- Top cover of a robot's upper arm. People also push the arm up and down by it, with up to 30 N.
- Datum: the elbow axis, y toward the tower, z = 0 on top of the elbow bearing.
- It stands on four posts that end at z = 36, at (±17, 23) and (±46.5, 273).
- Inside: a deck at z = 9 to 11, 66 mm wide, round at the elbow and 104 mm wide from y = 268 to 280; a motor of 49 mm diameter at (0, 200), up to z = 45, with plugs and wires.
- The arm's round elbow end, 74 mm across, reaches z = 2.5. A lower cover continues the sides; its edge runs from z = -8.8 at y = 15 to -4.8 at y = 120 and -3.8 at the root.
- The carriage, 58 mm wide, and a cable at z = 13 enter from behind. The tower's nearest edge is at y = 287.
- At the top of the lift, z = 64 is the height limit.
- Wiped with 70% ethanol; 200 a year.

The hood is a shallow shell open at the bottom, so it is cast in polyurethane from a mould that opens upward. Its sides lean 3 degrees for release, its wall is 2.5 mm, and it is painted.

In plan it starts as a 37 mm radius round the elbow and widens to 120 mm at the root, where the deck and the rear posts need the room. It ends at y = 284, which leaves 3 mm to the tower.

The top is curved both ways and peaks at z = 61, under the limit of 64. About 12 mm remain above the motor for wires.

Four 11 mm pillars reach down to the posts. A push of 30 N at the nose puts 30 x 310 / 250 = 37 N on the front pair, so M3 screws are ample. Their heads lie in recesses, out of the way of hand and cloth.

The lower edge stays 0.3 mm above the elbow end and the lower cover. Where it steps down beside the elbow end, at y = 15, the wall on the +x side passes it at 0.2 mm; neither part moves against the other. A cut-out in the rear wall, 60 mm wide and up to z = 22, passes the carriage with 1 mm a side and the cable above it.

The model, in build123d:

```python
"""Hood."""

from math import cos, pi, radians, sin
from typing import NamedTuple
from build123d import *

BASE_TURN = -11.5
SEAT_Z = 17
SOCKET_ANGLE, SOCKET_R, SOCKET_Z = 45, 172, 15
MAIN_H = 15
POST_Z = 6
STEM_Z = 31
RING_TOP = 33
RING_PINS = [(18, 0), (-18, 0)]
TABLE_TOP = 38
STEP_Z = 44
TOWER_TOP = 774
BAND_H = 7
SKIN = 2.5
SPINE_LEFT = -41
SPINE_RIGHT = 55
SPINE_WALL = 5
WEB_Y = 100
PORTS = [(46, 83), (-45.5, 79), (-45.5, 150), (24, 163)]  # screw ports
RAIL_HOLES = [754 - 60 * k for k in range(12)]
BLOCK_Y = 72
BLOCK_Z = 160.5
SENSOR_X, SENSOR_Z = 21, 759
BELT_X, BELT_Y, DRIVE_Z, IDLER_Z, CLAMP_Z = -23.5, 106, 66, 771, 176  # lift belt
CLAMP_T = 4.6
CLAMP_RISE = 8.5
WEIGHT_X = 7
WEIGHT_Y = 132.5
WEIGHT_Z = 652.5
WEIGHT_L = 80
SHOE_T = 3
TRIMS = 4
TRIM_T = 3
FEED_Y = 91
FEED_Z = 440
LUG_X = 22.5
PITCH = 3
BELT_T = 1.3
DRIVE_TEETH = 24
TOWER_MOTOR = (82, 98)
ELBOW_MOTOR = (0, 200)
WRIST_MOTOR = (6, 113)
MOTOR_PLATE_T = 3
UPPER_ARM, FOREARM, ELBOW_Z, WRIST_Z, GRIPPER_Z = 218, 204, 175, 122.5, 106
ELBOW_POSE, WRIST_POSE = 172, 22
DECK_Z = 9
DECK_T = 2
SHAFT_TOP = -2
ARM_L = 280
ARM_Z = -7
ELBOW_D = 74
NOSE_TOP = 2.5
HOOD_L, HOOD_W, HOOD_FLARE, HOOD_TAPER, HOOD_NOTCH, HOOD_CROWN = 284, 120, (11.5, 0.5), 3, 15, (235, 61, 2000, 290)
HOOD_SEAM = [(HOOD_NOTCH, -8.5), (120, -4.5), (HOOD_L + 1, -3.5)]
BELLY_Z = -11
FORE_Z = -3
FORE_BELLY_Z = -6.5
FLANGE_Z = -24.5
SHELL_FLAT = ELBOW_Z + FLANGE_Z - WRIST_Z - 0.3
HUB_Z = WRIST_Z + DECK_Z - ELBOW_Z
FRAME_TOP = -5
FRAME_Z = -9
CHEEK_X = 50.5
BOSS_Z = -26
GUIDE_Y = 62.5
SCREW_Y = 64
SCREW_Z = -27.9
GEAR_M = 0.5
GEAR_TEETH = 32
MOTOR_TEETH = 26
GEAR_RISE = 16
GEAR_SPAN = GEAR_M * (GEAR_TEETH + MOTOR_TEETH) / 2
SLIDER_X = 18
SLIDER_Z = -19
SLIDER_H = 13.5
SLIDER_REACH = 29.5
ROOT_Y = 78.5
ROOT_Z = -34
FINGER_T = 6
UP, DOWN, LEFT, RIGHT, FRONT, BACK = Rot(0, 0, 0), Rot(180, 0, 0), Rot(0, -90, 0), Rot(0, 90, 0), Rot(90, 0, 0), Rot(-90, 0, 0)
BASE = Rot(0, 0, BASE_TURN)
SOCKET = Rot(0, 0, SOCKET_ANGLE) * Location(Plane((SOCKET_R, 0, SOCKET_Z), (0, 1, 0), (1, 0, 0)))
TOWER_DRIVE = Pos(*TOWER_MOTOR, TABLE_TOP) * Rot(0, 180, 0)
MOTOR_PLATE = Pos(*TOWER_MOTOR, TABLE_TOP - MOTOR_PLATE_T)
LIFT_DRIVE = Pos(SPINE_LEFT, BELT_Y, DRIVE_Z) * RIGHT
IDLER = Pos(SPINE_LEFT, BELT_Y, IDLER_Z) * LEFT
WEIGHT = Pos(WEIGHT_X, WEIGHT_Y, WEIGHT_Z)
CONTROLLER = Location(Plane((SPINE_RIGHT + 6, 116, 250), (0, 1, 0), (1, 0, 0)))
ARM = Pos(0, -UPPER_ARM, ELBOW_Z)
ELBOW = ARM * Rot(0, 0, ELBOW_POSE)
FORE = ELBOW * Pos(0, -FOREARM, WRIST_Z - ELBOW_Z)
WRIST = FORE * Rot(0, 0, WRIST_POSE)
GRIPPER = WRIST * Pos(0, 0, GRIPPER_Z - WRIST_Z)
ELBOW_DRIVE, WRIST_DRIVE = (Pos(*at, DECK_Z + DECK_T) * Rot(0, 180, 0) for at in (ELBOW_MOTOR, WRIST_MOTOR))
GRIP_DRIVE = Pos(CHEEK_X, SCREW_Y + GEAR_SPAN * cos(radians(GEAR_RISE)), SCREW_Z + GEAR_SPAN * sin(radians(GEAR_RISE))) * RIGHT
GRIP_BOARD = Pos(0, 25, -12) * Rot(0, 180, 0)
BRACKETS = [Pos(SPINE_RIGHT - SPINE_WALL, FEED_Y + 2.5, FEED_Z - 30) * LEFT, Pos(LUG_X, FEED_Y + 2.5, ELBOW_Z - 6) * RIGHT * Rot(0, 0, 180)]
JAWS = [Pos(s * SLIDER_X, 0, 0) for s in (1, -1)]
ROOTS = [Pos(s * SLIDER_REACH, ROOT_Y, ROOT_Z) * way for s, way in ((1, RIGHT), (-1, LEFT))]
ADD, CUT, KEEP = Mode.ADD, Mode.SUBTRACT, Mode.INTERSECT
THREAD_PITCH = {1.6: 0.35, 2: 0.4, 2.5: 0.45, 3: 0.5, 4: 0.7, 5: 0.8, 6: 1}
CLEARANCE = {1.6: 1.8, 2: 2.4, 2.5: 2.9, 3: 3.4, 4: 4.5, 5: 5.5}


def polar(r, angle):
    return r * cos(radians(angle)), r * sin(radians(angle))


def around(r, n, start=0):
    return [polar(r, start + 360 * k / n) for k in range(n)]


def both_sides(*spots):
    return [(s * x, y) for x, y in spots for s in (1, -1)]


def level(spots, z, way=UP):
    return [Pos(x, y, z) * way for x, y in spots]


def tip_r(teeth):
    return teeth * PITCH / (2 * pi) - 0.38


def disc(d, z0, z1, mode=ADD):
    with Locations((0, 0, (z0 + z1) / 2)):
        Cylinder(d / 2, abs(z1 - z0), mode=mode)


def block(x0, x1, y0, y1, z0, z1, mode=ADD):
    with Locations(((x0 + x1) / 2, (y0 + y1) / 2, (z0 + z1) / 2)):
        Box(abs(x1 - x0), abs(y1 - y0), abs(z1 - z0), mode=mode)


def prism(face, z0, z1, mode=ADD, taper=0):
    extrude(Pos(0, 0, z0) * face, z1 - z0, (0, 0, 1), taper=taper, mode=mode)


def outline(*corners):
    """A face through corners (x, y), or (x, y, radius) where they are rounded."""
    with BuildSketch() as face:
        Polygon(*[c[:2] for c in corners], align=None)
        for x, y, r in (c for c in corners if len(c) == 3):
            fillet(face.vertices().sort_by_distance((x, y, 0))[0], r)
    return face.sketch


def cut_beyond(line, z, rise=0):
    """Cuts away all between a line of (y, z) points, lifted by rise, and the height z."""
    extrude(Plane.YZ * outline(*[(y, h + rise) for y, h in line], (line[-1][0], z), (line[0][0], z)), 80, both=True, mode=CUT)


CLAMPS = [Pos(BELT_X, BELT_Y + s * (tip_r(DRIVE_TEETH) + BELT_T), z) * way for s, z, way in ((-1, CLAMP_Z, BACK), (1, WEIGHT_Z + CLAMP_RISE, FRONT * Rot(0, 0, 180)))]
WEIGHT_ENDS = [Pos(0, 0, WEIGHT_L / 2), Pos(0, 0, -WEIGHT_L / 2) * Rot(0, 180, 0)]
SERVO_HOLES, FLAT_HOLES, ARM_HOLES = both_sides((15.5, 15.5), (15.5, -15.5)), around(15, 3, 90), both_sides((24, 250), (24, 271))
ARM_BOSSES, FORE_BOSSES = both_sides((29, 62), (29, 150), (29, 215)), [(-14.5, 78), (31, 78), (-21, 168), (31, 168)]
HOOD_POSTS, POST_H, SHOE_HOLES = both_sides((17, 23), (46.5, 273)), 25, both_sides((25, 10))
POST_TOP = DECK_Z + DECK_T + POST_H
CONTROLLER_HOLES, GRIP_BOARD_HOLES = both_sides((25, 40), (25, -40)), both_sides((18, 0))
BOARD_T = 1.6
CAP, BUTTON, SUNK, PAN = "ISO4762", "ISO7380", "ISO10642", "ISO7045"


class Screws(NamedTuple):
    """A set of like screws. Places lie on the tapped face, z out of it; grip is what they clamp; frames carry the set into the product."""
    kind: str
    d: float
    length: float
    grip: float
    places: list
    frames: list = [UP]

    def head_d(self):
        return {CAP: 1.5 * self.d + 1, BUTTON: 1.9 * self.d, SUNK: 2.24 * self.d, PAN: {3: 5.6}.get(self.d, 2 * self.d)}[self.kind]

    def tap(self, through=0):
        pitch = THREAD_PITCH[self.d]
        depth = self.length - self.grip + 2 * pitch
        with Locations(*self.places):
            disc(self.d, -(through or depth), 0, CUT)
            if not through:
                disc(self.d - pitch, -depth - 3 * pitch, 0, CUT)

    def clear(self, recess=0):
        with Locations(*self.places):
            disc(CLEARANCE[self.d], 0, self.grip, CUT)
            if self.kind == SUNK:
                with Locations((0, 0, self.grip - self.head_d() / 4)):
                    Cone(0, self.head_d() / 2, self.head_d() / 2, mode=CUT)
            if recess:
                disc(self.head_d() if self.kind == SUNK else round(2 * self.head_d() + 1.4) / 2, self.grip, self.grip + recess, CUT)


FINGERS = [GRIPPER * jaw * root for jaw, root in zip(JAWS, ROOTS)]
SCREWS = {
    "Post screw": Screws(CAP, 3, 10, 2.5, level(around(6, 2), POST_Z, DOWN), [BASE]),
    "Nest screw": Screws(CAP, 3, 30, STEM_Z - POST_Z, level(around(6, 2, 90), STEM_Z, DOWN), [BASE]),
    "Inner ring screw": Screws(CAP, 5, 20, 11, level(around(32.5, 8, 22.5), SEAT_Z, DOWN), [BASE]),
    "Outer ring screw": Screws(CAP, 5, 12, 3.3, level(around(52.5, 8, 22.5), SEAT_Z + MAIN_H)),
    "Base wheel screw": Screws(CAP, 4, 12, 5.5, level(around(75, 4), SEAT_Z), [BASE]),
    "Slip ring screw": Screws(CAP, 3, 6, 0, level(RING_PINS, RING_TOP)),
    "Socket plate screw": Screws(BUTTON, 3, 8, 1.5, level(both_sides((26.5, 0)), 0), [BASE * SOCKET]),
    "Spine screw": Screws(CAP, 5, 20, 8.5, level(PORTS, STEP_Z, DOWN)),
    "Cap screw": Screws(CAP, 5, 20, BAND_H + 3, level(PORTS, TOWER_TOP)),
    "Rail screw": Screws(CAP, 4, 14, 9.7, [Pos(0, WEB_Y, z) * FRONT for z in RAIL_HOLES[:9:2] + RAIL_HOLES[-1:]]),
    "Tower motor screw": Screws(SUNK, 3, 6, MOTOR_PLATE_T, level(SERVO_HOLES, 0), [TOWER_DRIVE]),
    "Motor plate screw": Screws(BUTTON, 4, 8, MOTOR_PLATE_T, level([(28, -14), (28, 11)], 0), [MOTOR_PLATE]),
    "Sensor screw": Screws(BUTTON, 3, 8, 4, [Pos(SENSOR_X, WEB_Y, SENSOR_Z) * FRONT]),
    "Lift motor screw": Screws(BUTTON, 3, 8, SPINE_WALL, level(SERVO_HOLES, 0), [LIFT_DRIVE]),
    "Idler screw": Screws(BUTTON, 5, 10, 3, [UP], [IDLER]),
    "Idler plate screw": Screws(BUTTON, 4, 8, 3, level([(-24, 11), (-24, -11)], 0), [IDLER]),
    "Clamp screw": Screws(SUNK, 3, 10, CLAMP_T, level([(-7.5, y) for y in (-12, 0, 12)], 0), CLAMPS),
    "Trim screw": Screws(BUTTON, 3, 20, SHOE_T + TRIMS * TRIM_T, level(SHOE_HOLES, 0), [WEIGHT * WEIGHT_ENDS[0]]),
    "Shoe screw": Screws(SUNK, 3, 8, SHOE_T, level(SHOE_HOLES, 0), [WEIGHT * WEIGHT_ENDS[1]]),
    "Bracket screw": Screws(SUNK, 3, 6, 3, [UP], BRACKETS),
    "Controller screw": Screws(BUTTON, 3, 12, 6 + BOARD_T, level(CONTROLLER_HOLES, -6), [CONTROLLER]),
    "Blue lower screw": Screws(CAP, 4, 55, 51, [Pos(SPINE_RIGHT, 97, 183) * RIGHT]),
    "Blue upper screw": Screws(CAP, 4, 10, 5, [Pos(SPINE_RIGHT, 97, 618) * RIGHT]),
    "Grey cover screw": Screws(CAP, 4, 60, 55, [Pos(SPINE_LEFT, 97, z) * LEFT for z in (218, 658)]),
    "Block screw": Screws(CAP, 4, 10, 5.5, [Pos(x, BLOCK_Y, BLOCK_Z + z) * FRONT for x, z in both_sides((13, 13), (13, -13))]),
    "Arm screw": Screws(CAP, 4, 14, 4, level(ARM_HOLES, ARM_Z), [ARM]),
    "Arm deck screw": Screws(BUTTON, 3, 8, DECK_T, level(ARM_BOSSES, DECK_Z), [ARM]),
    "Belly screw": Screws(SUNK, 3, 10, ARM_Z - BELLY_Z, level(ARM_BOSSES[2:], ARM_Z, DOWN), [ARM]),
    "Hood post screw": Screws(SUNK, 3, 6, DECK_T, level(HOOD_POSTS, DECK_Z + DECK_T, DOWN), [ARM]),
    "Hood screw": Screws(BUTTON, 3, 16, 11, level(HOOD_POSTS, POST_TOP), [ARM]),
    "Flat motor screw": Screws(BUTTON, 3, 6, DECK_T, level(FLAT_HOLES, 0), [ARM * ELBOW_DRIVE, FORE * WRIST_DRIVE]),
    "Wheel screw": Screws(SUNK, 3, 10, 5, level(around(9.7, 3, 90), SHAFT_TOP), [ELBOW, WRIST]),
    "Capsule screw": Screws(BUTTON, 3, 6, 2, level(around(9.5, 3, 30), 3), [ELBOW, WRIST]),
    "Hub screw": Screws(CAP, 4, 16, 7.5, level(around(14, 4, 45), HUB_Z, DOWN), [ELBOW]),
    "Forearm deck screw": Screws(BUTTON, 3, 8, DECK_T, level(FORE_BOSSES, DECK_Z), [FORE]),
    "Forearm belly screw": Screws(SUNK, 3, 8, FORE_Z - FORE_BELLY_Z, level(FORE_BOSSES, FORE_Z, DOWN), [FORE]),
    "Shell screw": Screws(SUNK, 3, 25, SHELL_FLAT - DECK_Z, level([(x, FOREARM + y) for x, y in around(28, 3, 90)], DECK_Z), [FORE]),
    "Gripper screw": Screws(BUTTON, 3, 10, FRAME_TOP - FRAME_Z, level(around(9.5, 3, 30), FRAME_TOP, DOWN), [GRIPPER]),
    "Lid screw": Screws(BUTTON, 3, 6, 2.5, level(both_sides((14, 47)), FRAME_TOP), [GRIPPER]),
    "Collar screw": Screws(SUNK, 3, 8, -FRAME_TOP - 0.3, level(both_sides((17, -11)), FRAME_TOP), [GRIPPER]),
    "Housing screw": Screws(SUNK, 3, 12, 6, level([*both_sides((21, 46)), (0, -16.5)], BOSS_Z, DOWN), [GRIPPER]),
    "Grip board screw": Screws(BUTTON, 3, 6, BOARD_T, level(GRIP_BOARD_HOLES, 0), [GRIPPER * GRIP_BOARD]),
    "Grip rail screw": Screws(CAP, 3, 8, 3, level([(x, GUIDE_Y) for x in (-40, 0, 40)], FRAME_Z, DOWN), [GRIPPER]),
    "Slider screw": Screws(CAP, 3, 16, SLIDER_H, level(both_sides((5, GUIDE_Y - 7.5), (5, GUIDE_Y + 7.5)), SLIDER_Z, DOWN), [GRIPPER * j for j in JAWS]),
    "Grip motor screw": Screws(PAN, 1.6, 3, 1.4, level(both_sides((4.5, 0)), 0), [GRIPPER * GRIP_DRIVE]),
    "Camera screw": Screws(SUNK, 2, 8, FRAME_TOP - FRAME_Z, level(both_sides((7, 83)), FRAME_Z), [GRIPPER]),
    "Finger screw": Screws(CAP, 3, 12, FINGER_T, [UP], FINGERS),
}


def crown(shape, inset=0):
    """Keeps what lies under a top that is curved both ways: its peak (y, z), its radius along and its radius across."""
    y, z, along, across = shape
    sections = []
    for step in (-300, 0, 300):
        top = z - inset - step**2 / (2 * along)
        with BuildSketch(Plane.XZ.offset(-y - step)) as face:
            with BuildLine():
                arc = ThreePointArc((-80, top - 80**2 / (2 * across)), (0, top), (80, top - 80**2 / (2 * across)))
                Polyline(arc @ 1, (80, -60), (-80, -60), arc @ 0)
            make_face()
        sections.append(face.sketch)
    loft(sections, mode=KEEP)


def hood_plan(inset=0):
    r, half, length = ELBOW_D / 2 - inset, HOOD_W / 2 - inset, HOOD_L - inset
    with BuildSketch() as face:
        with BuildLine():
            nose = CenterArc((0, 0), r, 180 + HOOD_FLARE[0], 180 - sum(HOOD_FLARE))
            TangentArc(nose @ 1, (half, length), tangent=nose % 1)
            TangentArc(nose @ 0, (-half, length), tangent=-(nose % 0))
            Line((half, length), (-half, length))
        make_face()
        fillet(face.vertices().group_by(Axis.Y)[-1], 9 - inset)
    return face.sketch


def hood_body(inset=0):
    with BuildPart() as body:
        prism(hood_plan(inset), -10, 70, taper=HOOD_TAPER)
        crown(HOOD_CROWN, inset)
        fillet(body.faces().sort_by(Axis.Z)[-1].edges(), 4 - inset)
    return body.part


with BuildPart() as hood:
    add(hood_body())
    with BuildPart(mode=CUT):
        add(hood_body(SKIN))
        with Locations(*HOOD_POSTS):
            disc(11, POST_TOP, 70, CUT)
    cut_beyond([(-50, NOSE_TOP + 0.3), (HOOD_NOTCH, NOSE_TOP + 0.3), *HOOD_SEAM], -20)
    block(-30, 30, ARM_L - 2, HOOD_L + 1, -10, 22, CUT)  # for the carriage and the cable
    SCREWS["Hood screw"].clear(20)

result = hood.part
```
